A lathe's headstock is a steel box, 184 mm wide and 270 mm long outside, and its lid also carries the operator's two control stations. From the middle of the rear end, M5 threads lie 4 and 266 mm forward at 0 and ±65 mm across, and 135 mm forward at ±81 mm; the side walls are 4 mm thick. Each station is fixed from inside by two M4 screws on a diagonal, 40 x 36 mm and 40 x 96 mm apart, centred 62 and 161 mm forward, both 18 mm to the left as one looks forward; each diagonal runs from rear left to front right. A 1.5 mm guard sheet stands against the rear wall, ending 1 mm below the box's top, and its edge should be covered. A hand may strike the stop button with 250 N; ten lids a year.

The strike on the stop button is the largest load. Taken by a strip as wide as the 68 mm station over the 176 mm between the side walls, 250 N gives 11 N m and, in 4 mm steel, about 61 MPa. The same 4 mm holds nearly six turns of M4 thread, so the stations need no nuts inside the closed box. The lid is a flat laser-cut plate, 184 x 273 mm: it overhangs each end by 1.5 mm, which covers the guard's edge at the rear. Eight 5.5 mm holes take the lid's screws. Those along the ends have less than 3 mm of metal to the edge, so they are drilled in a jig after cutting.

The model, in build123d:

```python
"""Headstock lid."""

import math
from build123d import *

PZ = Vector(0, 0, 1)
NZ = -PZ
BOTH = (-1, 1)
CLEAR = {3: 3.4, 4: 4.5, 5: 5.5, 6: 6.6, 8: 9, 12: 13.5}
HEAD_L = 270
HEAD_W = 184
WALL_T = 8
LID_T = 4
LID_XS, LUG_X, LID_LAP = (-65, 0, 65), 81, 1.5
BOX_X = -18
STOP_BOX = (62, 68)
BUTTON_BOX = (161, 128)


def facing(way, points, along=None):
    """A place at each point, with z along way."""
    return [Plane(p, x_dir=along, z_dir=way).location for p in points]


def on_z(z, pairs):
    return [Vector(x, y, z) for x, y in pairs]


def about(centres, pairs):
    """A pattern repeated about each centre."""
    return [(u + a, v + b) for u, v in centres for a, b in pairs]


def bore(points, way, d, depth):
    """Holes in a face that looks along way."""
    with Locations(*facing(way, points)):
        Cylinder(d / 2, depth, align=(Align.CENTER, Align.CENTER, Align.MAX), mode=Mode.SUBTRACT)


def outline(points, radius=0):
    """A polygon with its corners rounded."""
    face = Face(Wire.make_polygon(points))
    face = face if face.normal_at().Z > 0 else -face
    return face.fillet_2d(radius, face.vertices()) if radius else face


def plate(plane, face, thickness, mode=Mode.ADD):
    extrude(plane * face, amount=abs(thickness), dir=plane.z_dir * math.copysign(1, thickness), mode=mode)


def oblong(u0, u1, v0, v1, radius=0):
    return outline([(u0, v0), (u1, v0), (u1, v1), (u0, v1)], radius)


LID_SCREWS = [(x, y) for x in LID_XS for y in (WALL_T / 2, HEAD_L - WALL_T / 2)] + [(s * LUG_X, HEAD_L / 2) for s in BOTH]


def box_holes(box):
    return [(s * 20, s * (box[1] / 2 - 16)) for s in BOTH]


with BuildPart() as lid:
    plate(Plane.XY, oblong(-HEAD_W / 2, HEAD_W / 2, -LID_LAP, HEAD_L + LID_LAP, 1.5), LID_T)
    bore(on_z(0, LID_SCREWS), NZ, CLEAR[5], LID_T)
    for box in (STOP_BOX, BUTTON_BOX):
        bore(on_z(0, about([(BOX_X, box[0])], box_holes(box))), NZ, 4, LID_T)

result = lid.part
```
